Each side of a 954 kg tracked vehicle has one longitudinal member that carries all its wheels, so 300 are needed a year. Positions run back from its front end. Two steel arms from the hull, 80 mm wide, are welded to its inner side at 130 and 530 mm. A trailing arm pivots on a 40 mm block on its top at 625 mm.

A 50 x 70 mm steel slider moves 55 mm in and out of the front end with about 1 mm of play on each side. A 10 mm stop pin crosses both at 55 mm, at mid-height. The slider holds a wheel axle up to 224 mm ahead of the front end, with 140 mm of the slider then still inside, and a hard landing pushes that axle up with 9.4 kN. Tyres pass 48 mm either side of the centre plane, and plates 5 mm thick must fit between. It runs in mud and stones.

The member is both a beam and a guide, so a closed tube does both jobs. A 60 x 80 mm tube with a 4 mm wall leaves 52 x 72 mm inside, which gives the slider its 1 mm a side without machining, if the tube is ordered with its inner weld bead removed. Outside, it leaves 18 mm on each side for the plates and clearance to the tyres.

The hard landing governs. With the slider fully out, the axle is 314 mm from the front edge of the first hull arm, so the moment is 9.4 x 314 = 3.0 kNm. The section modulus is about 22,000 mm³ and the stress 134 MPa. S355 has ample reserve there, and it welds to the arms and pivot block.

The bare tube's front end is too weak for that landing. The slider prises up its top wall with 9.4 x (224 + 140) / 140 = 24 kN, and by yield lines the 4 mm wall alone gives way at about 15 kN. So a 50 x 50 mm plate of S355, 6 mm thick, sits on top, flush with the front end and welded along both sides and the back; it raises the limit to about 40 kN.

The tube is sawn to 652 mm, which carries it 7 mm past the pivot block. Its only machining is a 10.1 mm hole through both side walls for the stop pin. At mid-height the hole costs almost no bending strength.

CAD program (CadQuery, mm):

```python
"""Track beam, along X about its middle, with its front end towards -X. BEAM_X and STOP_PIN_X are places along the vehicle."""

import cadquery as cq

PIN_HOLE = 10.1
BEAM_X = (-330, 322)
BEAM_W = 60
BEAM_H = 80
BEAM_WALL = 4
BEAM_R = 8
STOP_PIN_X = -275
LIP_PLATE = (50, 6)  # welded on top of the front end, where the slider prises: length and width, thickness


def box_tube(length, w, h, wall, r):
    """Tube along X about its middle."""
    bore = cq.Workplane("XY").box(length, w - 2 * wall, h - 2 * wall).edges("|X").fillet(r - wall)
    return cq.Workplane("XY").box(length, w, h).edges("|X").fillet(r).cut(bore)


beam = box_tube(BEAM_X[1] - BEAM_X[0], BEAM_W, BEAM_H, BEAM_WALL, BEAM_R)

pin_hole = (
    cq.Workplane("XZ")
    .center(STOP_PIN_X - sum(BEAM_X) / 2, 0)
    .circle(PIN_HOLE / 2)
    .extrude(BEAM_W, both=True)
)
beam = beam.cut(pin_hole)

# drawn 1 deeper, as the welds fill the gap over the tube's rounded corners
lip_plate = (
    cq.Workplane("XY")
    .box(LIP_PLATE[0], LIP_PLATE[0], LIP_PLATE[1] + 1, centered=(False, True, False))
    .translate(((BEAM_X[0] - BEAM_X[1]) / 2, 0, BEAM_H / 2 - 1))
)
beam = beam.union(lip_plate)

result = beam
```
